A sample that may touch neither metal nor rubber has to get from a PP hub, through a steel fitting, into a test tube, at up to 10 ml/min. With zero at the small end of the conical seat in the hub's floor, the seat opens upward from 1.9 to 3.1 mm over 0.8 mm, the hub's 1.9 mm bore runs down to -8, the steel fitting's 2.4 mm bore ends at -37.2, and the mouths of the tubes lie between -39.3 and -43.1 mm; the outlet must reach 5 mm into any of them, even when the lid rises 1.5 mm. The piece must not pull out of its hub when wiped, has to stand methanol and acetonitrile, and is needed 12,000 times a year.

PTFE stands every solvent named, and bought tube needs only cutting, so 12,000 a year call for no mould.

The tube is 2 mm outside: 0.1 tight in the hub's bore, and free in the 2.4 mm bore of the steel fitting, which it lines from end to end. Its 1 mm bore is ample. At 10 ml/min of water, 53 mm of it costs about 0.4 kPa.

It reaches 52 mm below the seat. The lowest tube mouth is at 43.1, so the tip is 8.9 mm inside, or 7.4 with the lid risen.

A press fit alone could creep loose, PTFE being soft and slippery. So once the tube is in its hub, the top 0.8 mm is flared with a warm cone to 3.2 mm, which cannot pass the 1.9 mm bore.

The part in build123d (millimetres):

```python
"""Needle."""

from build123d import *

LUER_LENGTH = 7.6
HUB_H = 8.4
NEEDLE_D = 2
NEEDLE_BORE = 1
NEEDLE_L = 52
FLARE_H, FLARE_SLOPE = HUB_H - LUER_LENGTH, 1.5  # keeps the needle in its hub
CUT = Mode.SUBTRACT


def rod(d, z0, z1, mode=Mode.ADD):
    """A cylinder on the z axis of the piece being built."""
    with Locations((0, 0, (z0 + z1) / 2)):
        Cylinder(d / 2, abs(z1 - z0), mode=mode)


def taper(d0, z0, z1, slope, mode=Mode.ADD):
    """A cone of diameter d0 at z0 that grows by slope a mm toward z1."""
    ends = [d0 / 2, (d0 + slope * abs(z1 - z0)) / 2]
    with Locations((0, 0, (z0 + z1) / 2)):
        Cone(*(ends if z1 > z0 else ends[::-1]), abs(z1 - z0), mode=mode)


with BuildPart() as needle:
    for d, mode in ((NEEDLE_D, Mode.ADD), (NEEDLE_BORE, CUT)):
        rod(d, 0, -NEEDLE_L, mode)
        taper(d, 0, FLARE_H, FLARE_SLOPE, mode)

result = needle.part
```
